A switchgear cabinet in a plant room has a door over its whole front, 800 × 1,000 mm, which must keep out dripping water and dust. The seal sits on the inside of the door.

Interfaces, measured inward from the cabinet's outside edges:
- A steel lip, 1.5 mm thick, runs right round the opening, from 25 to 26.5 mm in. With the door shut, its edge stands 7 mm from the door's inner face.
- The door's own folded rim takes up the outer 4 mm.
- Nuts of the door's locks begin 46 mm in.

The door is closed by hand with two quarter-turn locks, and hangs on lift-off hinges with some play. 40 a year.

Two hand-turned locks can't press hard, so the seal must be soft: foam, not solid rubber. It is cut as one closed frame, which leaves no joint at the corners for water to find.

The foam is 10 mm thick. The lip stands 7 mm from the door, so it sinks in 3 mm, or 30%. That takes up a door that hangs a little out of true and still closes by hand.

The strip is 14 mm wide and runs from 18 to 32 mm in from the cabinet's edges. The lip therefore meets it with 7 mm to spare outside and 5.5 mm inside, more than the hinges' play. It also stays clear of the door's rim and of the lock nuts.

Corners are rounded, 8 mm outside and 4 mm inside, so that the foam doesn't tear there while it is being stuck on.

The model, in FreeCAD:

```python
"""Door gasket.

Seen from the front, x and y start at the cabinet's lower left corner. z = 0 is the door's outer face;
the foam is stuck to the inner face, at z = -2, and reaches back to z = -12.
"""

import FreeCAD as App
import Part
from FreeCAD import Vector


def about(middle, half):
    return middle - half, middle + half


CAB_W = 800
CAB_H = 1000
CAB_LIP = 25
DOOR_T = 2
DOOR_FOAM_W = 14
DOOR_FOAM_T = 10


def block(xs, ys, zs, r):
    """A block, with the edges along one axis rounded."""
    box = Part.makeBox(xs[1] - xs[0], ys[1] - ys[0], zs[1] - zs[0], Vector(xs[0], ys[0], zs[0]))
    middle = (zs[0] + zs[1]) / 2
    return box.makeFillet(r, [e for e in box.Edges if abs(e.CenterOfMass.z - middle) < 1e-6])


span, (outer, inner) = (-DOOR_T - DOOR_FOAM_T, -DOOR_T), about(CAB_LIP, DOOR_FOAM_W / 2)
gasket = block((outer, CAB_W - outer), (outer, CAB_H - outer), span, 8)
gasket = gasket.cut(block((inner, CAB_W - inner), (inner, CAB_H - inner), span, 4))

result = gasket
Part.show(result)
```
